In a wheeled patrol robot of up to 130 kg, the floor with its battery hangs under the main frame on four upright members. This is one of them.
- Below: a cross member of 30 mm square aluminium tube, 2 mm wall; its top face is z = 0.
- Above: a lengthwise member of the same tube; its underside is at z = 188 mm. Both centrelines cross the upright's axis.
- Room: the battery's side is 22 mm from the axis on one side, a cover's wall 23 mm on the other.
- Load: 150 N of pull over bumps. A jerk on a tow rope pushes its foot sideways with 450 N.
- The joints are never undone. Outdoors, in rain.
- 200 a year.

The two neighbours are 30 mm tubes with 2 mm walls, so I use the same section in 6063-T6: the faces line up and weld all round. Sawn square to 188 mm, it needs only a vent hole besides.

The cross member can twist, so I count on the upper joint alone to hold the tow jerk: 450 N × 188 mm = 85 N m. The section's modulus is 1,960 mm³, so that is 43 MPa, under the 65 MPa or so that 6063 keeps beside a weld. The pull of 150 N hardly counts. At 30 mm wide it leaves 7 mm to the battery.

Welding shuts both ends. A 4 mm hole through both walls, 25 mm from the lower end, lets the hot air out, which would otherwise blow through the last of the weld. Left open, it misses the need for rain: its lower edge is 23 mm above the closed foot, so water that gets in stands there up to 23 mm deep and can freeze. I therefore have both 4 mm holes filled with polyurethane sealant once the welded frame has cooled, which keeps the water out; the sealant isn't drawn.

The part in FreeCAD (millimetres):

```python
"""Leg."""

import FreeCAD as App
import Part
from FreeCAD import Vector

ARCH = [(141, 60, 0), (155, 327, 115), (332, 327, 150), (444, 256, 50), (455, 60, 0)]  # x, z, radius
ARCH_TOP = ARCH[1][1]
TUBE, TUBE_WALL, FLOOR_Z = 30, 2, 115
PLATE_T = 6
DECK_TOP = ARCH_TOP + PLATE_T


def tube(length, holes, size):
    """Tube of size (x, y) along z, drilled across x at holes (y, z, diameter)."""
    x, y = size
    inner_x, inner_y = (side - 2 * TUBE_WALL for side in size)
    cut = Part.makeBox(x, y, length, Vector(-x / 2, -y / 2, 0))
    cut = cut.cut(Part.makeBox(inner_x, inner_y, length, Vector(-inner_x / 2, -inner_y / 2, 0)))
    for y, z, d in holes:
        cut = cut.cut(Part.makeCylinder(d / 2, size[0], Vector(-size[0] / 2, y, z), Vector(1, 0, 0)))
    return cut


WELD_VENT, SQUARE = [(0, 25, 4)], (TUBE, TUBE)

result = tube(DECK_TOP - FLOOR_Z - TUBE, WELD_VENT, SQUARE)  # both vent holes are filled with polyurethane sealant after welding
Part.show(result)
```
